On a palletizing robot's shoulder, a servo motor lies horizontally with its two cable plugs behind it, where people and hoses can strike them. This part shields the plugs.

Positions are from the motor's axis and its mounting face:
- Motor body: 180 mm square, sides level and upright.
- Sockets: mouths 122 mm behind the axis, 30 mm above and below it, 153 mm out from the mounting face. Their bodies run 46 mm further out and reach 142 mm behind the axis; the plugs go in from the mounting-face side.
- M6 threads, 14 mm deep, in the motor's top and bottom: 42 mm behind the axis, 116 and 191 mm out.
- A hanging screen is fixed to the back of this part by four M6 screws, 5 mm above and 65 mm below the axis, again 116 and 191 mm out.

It must take a 200 N push up or down at its back, and come off for work on the plugs. One per robot, 300 a year.

The threads are above and below, the plugs behind, so a U of sheet steel does the job in two bends. Its legs lie on the motor's top and bottom, 180 mm apart inside, and its back stands 198 mm behind the axis. That leaves 56 mm behind the sockets.

The strip is 115 mm wide, from 96 to 211 mm out. It covers the socket bodies fully and the first 57 mm of the plugs. The side toward the mounting face stays open for the cables.

I use 3 mm DC01, laser-cut, bent to a 3 mm inside radius and powder-coated. A 200 N push at the back puts 100 N on each leg, 156 mm from its screws. Between the screw holes the leg has 153 mm³, so that is 102 MPa, which mild sheet bears.

Each leg has two 6.6 mm holes and the back has four for the screen. Four screws free the whole guard.

CAD program (CadQuery, mm):

```python
"""Plug guard. Guard over the motor's plugs; x runs forward and y up from the motor's axis.
z is the distance from the robot's middle, and the motor's mounting face is at z = 334."""

import cadquery as cq

CLEAR = {3: 3.4, 4: 4.5, 5: 5.5, 6: 6.6, 8: 9, 10: 11, 12: 13.5, 16: 17.5, 20: 22}
GUARD_X, GUARD_END, GUARD_Z, GUARD_Y, GUARD_T, GUARD_SCREWS = -198, -30, 90, (430, 545), 3, ((-42, 450), (-42, 525))
APRON_SCREWS = [(y, z) for y in (-65, 5) for _, z in GUARD_SCREWS]


def block(x, y, radius):
    """A block from x to the guard's open end, y to either side, with its two edges at x rounded."""
    return (
        cq.Workplane("XY", origin=(x, 0, GUARD_Y[0]))
        .box(GUARD_END - x, 2 * y, GUARD_Y[1] - GUARD_Y[0], centered=(False, True, False))
        .edges("|Z and <X")
        .fillet(radius)
    )


part = block(GUARD_X - GUARD_T, GUARD_Z + GUARD_T, 2 * GUARD_T).cut(block(GUARD_X, GUARD_Z, GUARD_T))

guard_holes = cq.Workplane("XZ").pushPoints(GUARD_SCREWS).circle(CLEAR[6] / 2).extrude(200, both=True)
apron_holes = (
    cq.Workplane("YZ", origin=(GUARD_X, 0, 0))
    .pushPoints(APRON_SCREWS)
    .circle(CLEAR[6] / 2)
    .extrude(-GUARD_T)
)

result = part.cut(guard_holes).cut(apron_holes)
```
